- Retains a timing crank's bearings in the fixed scroll of a dry vacuum pump.
- Datum: the outer ring's exposed face, on the crank's axis. The ring is 19 mm across and stands 0.15 mm proud of the housing; it must be pressed home.
- The housing has two M4 threads, 14 mm either side of the axis, in a recess 39 mm long and 22 mm wide with round ends.
- Through the middle passes the turning crank: 11 mm across up to 3 mm from the datum, then a web 18.5 mm across. The part is threaded on before the bearings.
- An orbiting plate passes 7 mm from the datum. M4 screw heads are 4 mm high and 7 mm across.
- Axial gas forces on the scroll largely cancel; the remainder is to be tested.
- Vacuum with damp gas at times; paint and zinc are barred.
- Three per pump: 3,000 a year.

Seven millimetres in front of the bearing must hold this part, the screw heads and some running room. A flat plate 2 mm thick does it: with 4 mm heads, 1 mm is left to the orbiting plate. The crank's web also clears it by 1 mm.

It is laser-cut from 304 stainless sheet and tumbled. Bare stainless stands damp gas and needs no coating that could flake into the vacuum.

The 16.5 mm hole overlaps the 19 mm outer ring by 1.25 mm all round and leaves 2.75 mm round the 11 mm crank. So it presses the ring that stands still and touches nothing that turns.

The outline is 38 mm long and 21 mm wide with round ends, 0.5 mm inside the recess all round. Two 4.5 mm holes, 28 mm apart, take the M4 screws. Since the ring stands 0.15 mm proud, the plate meets it before the housing, and the screws' pull goes into holding the bearings.

The model, in FreeCAD:

```python
"""Crank cap."""

import FreeCAD as App
import Part
from FreeCAD import Vector

CLEAR = {4: 4.5, 5: 5.5, 6: 6.6, 8: 9, 10: 11}
CAP_L, CAP_W, CAP_T, CAP_BORE, CAP_SCREW_X = 38, 21, 2, 16.5, 14


def spoke(start, end, width):
    """A radial strip with round ends."""
    r = width / 2
    inner, outer = start + r, end - r
    return Part.Wire([
        Part.LineSegment(Vector(inner, -r, 0), Vector(outer, -r, 0)).toShape(),
        Part.Arc(Vector(outer, -r, 0), Vector(end, 0, 0), Vector(outer, r, 0)).toShape(),
        Part.LineSegment(Vector(outer, r, 0), Vector(inner, r, 0)).toShape(),
        Part.Arc(Vector(inner, r, 0), Vector(start, 0, 0), Vector(inner, -r, 0)).toShape(),
    ])


def rod(d, z0, z1, x=0, y=0):
    return Part.makeCylinder(d / 2, z1 - z0, Vector(x, y, z0))


cap = Part.Face(spoke(-CAP_L / 2, CAP_L / 2, CAP_W)).extrude(Vector(0, 0, CAP_T))
cap = cap.cut(rod(CAP_BORE, 0, CAP_T))
for x in (CAP_SCREW_X, -CAP_SCREW_X):
    cap = cap.cut(rod(CLEAR[4], 0, CAP_T, x))

result = cap
Part.show(result)
```
